Design the upper rod end of a delta robot's forearm: an open cup that rides on a ball and can be pulled off it sideways. Measure from the ball's centre, along the rod.

- Liner in the cup: spherical, 20 mm outside, running on 2 mm past the centre towards the mouth. A 4.1 mm peg opposite the mouth reaches 13.7 mm from the centre.
- Stud: enters the mouth with a 9 mm neck. Its 20 mm collar starts 21 mm from the centre. The rod tilts up to 49° towards it.
- Rod: carbon tube, 16 mm outside, ending at 117 mm.
- A 6 mm spring pin at 70 mm, square to the rod and to the mouth's axis. Its springs pull the cup on to the ball with 250 N.
- Rod force: up to 2500 N, push or pull.
- Wash water. 800 a year.

A pulling rod bears on one side of an open cup and tries to spread it, so the metal round the cup decides the part. It is 7075-T6, with a 28 mm round head that leaves a 4 mm wall. A 5 mm radius blends the head into the 20 mm shank.

The body is turned, then the cup, cross hole and flat are milled, and it is anodised.

At 49° of tilt the stud's collar comes within 6.2 mm of the rod's axis, where a full shank would stand 10 mm out. The mouth side is therefore cut back to 2 mm from the axis as far as 26 mm, then slopes out to the full shank at 56.

The liner's peg is pressed into a 4 mm hole that goes right through, so a punch can push a worn liner out.

The rod is bonded 46 mm deep: 2500 N over 2300 mm² is 1.1 MPa. The socket ends at 163 mm.

The part in OpenSCAD (millimetres):

```openscad
// Elbow socket.

$fn = 96;

GLUE_GAP = 0.15;
CUP_D = 20;
CUP_FACE = 2;
SOCKET_HEAD_D = 28;
SOCKET_D = 20;
SCALLOP = [26, 56];
SOCKET_BLEND = 5;  // between a socket's head and its shank
PEG_D = 4;
ELBOW_SOCKET_L = 163;
ELBOW_SOCKET_FLOOR = 117;
ROD_D = 16;
SPRING_AT = 70;
SPRING_PIN_D = 6;
eps = 0.01;

function polar(r, angle) = r * [cos(angle), sin(angle)];

// Points of an arc from angle a to angle b, without the first.
function arc(centre, r, a, b, n = 32) =
    [for (i = [1:n]) centre + polar(r, a + (b - a) * i / n)];

module socket_blank(length) {
    r = SOCKET_D / 2;
    head = SOCKET_HEAD_D / 2;
    slant = acos((r + SOCKET_BLEND) / (head + SOCKET_BLEND));
    blend_end = polar(head + SOCKET_BLEND, slant)[1];
    rotate_extrude()
        polygon(concat(
            [[0, -head]],
            arc([0, 0], head, -90, slant),
            arc([r + SOCKET_BLEND, blend_end], SOCKET_BLEND, 180 + slant, 180),
            [[r, length - 0.5], [r - 0.5, length], [0, length]]
        ));
}

module cup_plug(r = CUP_D / 2) {
    rotate_extrude()
        polygon(concat(
            [[0, -r]],
            arc([0, 0], r, -90, 0),
            [[r, CUP_FACE + eps], [0, CUP_FACE + eps]]
        ));
}

module scallop() {
    rotate([90, 0, 0])
        linear_extrude(2 * SOCKET_HEAD_D, center = true)
            polygon([
                [CUP_FACE, -SOCKET_HEAD_D],
                [SOCKET_HEAD_D, -SOCKET_HEAD_D],
                [SOCKET_HEAD_D, SCALLOP[1]],
                [SOCKET_D / 2, SCALLOP[1]],
                [CUP_FACE, SCALLOP[0]]
            ]);
}

difference() {
    socket_blank(ELBOW_SOCKET_L);
    scallop();

    // cup and its peg hole
    rotate([90, 0, 90]) {
        cup_plug();
        translate([0, 0, -SOCKET_HEAD_D])
            cylinder(d = PEG_D, h = SOCKET_HEAD_D);
    }

    // rod
    translate([0, 0, ELBOW_SOCKET_FLOOR])
        cylinder(d = ROD_D + GLUE_GAP, h = ELBOW_SOCKET_L - ELBOW_SOCKET_FLOOR + eps);

    // spring pin
    translate([0, 0, SPRING_AT])
        rotate([90, 0, 0])
            cylinder(d = SPRING_PIN_D, h = SOCKET_D + 2 * eps, center = true);
}
```
